When a user pushes a tape cartridge into its steel tray, this part must snap into a notch in the cartridge's left side, draw it against the tray's rear stop, and let go when it is pulled out by hand. Taking the outer face and rear end of the tray's 50 mm long side wall as datum, the cartridge's side lies 1.2 mm inwards and its notch, 3 mm deep and 10 mm high, runs from 10 to 17.5 mm behind the wall's end. Another part slides past with only 0.5 mm of room outside the wall, but ends 2 mm short of the wall's end while a cartridge goes in or out; the need is 20,000 a year.

A leaf spring fits where a pivoted latch could not: in 0.5 mm of room a 0.3 mm strip of stainless spring steel 301 passes. It is stamped in a progressive die, 5 mm wide, and welded to the wall's outside over 12 mm.

From the wall's end it reaches back 16 mm to a rounded nose, which stands about 1.2 mm into the notch. The front slope rises 3 mm in 6, so the entering cartridge pushes the nose aside. The back slope is steeper and bears on the notch's rear edge. The spring's force on it draws the cartridge to the stop, and a firm pull drives the nose out again.

Moving the nose out by 1.2 mm takes 1.57 N/mm x 1.2 = 1.9 N on top of its preload, and adds about 400 MPa at the weld, which hard 301 bears. The nose is formed further in than it sits, to give that preload.

The part in CadQuery (millimetres):

```python
"""Cartridge latch. Its nose drops into the notch in the cartridge's side.
x runs from the middle of the tray's width, y to the rear from 16 mm behind the wall's end, z up from the strip's lower edge.
It is drawn as it sits in the notch, not as it is formed."""

import cadquery as cq

CART_W = 105.4
TRAY_T = 0.8
TRAY_HALF = CART_W / 2 + 0.4
LEAF_T = 0.3
LATCH_W = 5
Z = cq.Vector(0, 0, 1)


def folded(corners, t, r, width):
    """Sheet of thickness t, left of a line through the corners, with inner bend radius r."""
    points = [cq.Vector(*p) for p in corners]
    lefts = [Z.cross(b - a).normalized() for a, b in zip(points, points[1:])]
    bends = []
    for corner, a, b in zip(points[1:], lefts, lefts[1:]):
        reach = r + t if a.cross(b).z > 0 else -r
        centre = corner + (a + b) * (reach / (1 + a.dot(b)))
        bends.append((centre, reach, (a, (a + b).normalized(), b)))

    section = cq.Workplane("XY").moveTo(points[0].x, points[0].y)
    for centre, reach, ways in bends:
        start, mid, end = [centre - way * reach for way in ways]
        section = section.lineTo(start.x, start.y).threePointArc((mid.x, mid.y), (end.x, end.y))
    tip = points[-1] + lefts[-1] * t
    section = section.lineTo(points[-1].x, points[-1].y).lineTo(tip.x, tip.y)
    for centre, reach, ways in reversed(bends):
        start, mid, end = [centre + way * (t - reach) for way in reversed(ways)]
        section = section.lineTo(start.x, start.y).threePointArc((mid.x, mid.y), (end.x, end.y))
    tail = points[0] + lefts[0] * t
    return section.lineTo(tail.x, tail.y).close().extrude(width)


wall = -TRAY_HALF - TRAY_T
latch = folded([(wall, -28), (wall, -6), (wall + 3, 0), (wall + 0.3, 2.2)], LEAF_T, 2, LATCH_W)

result = latch
```
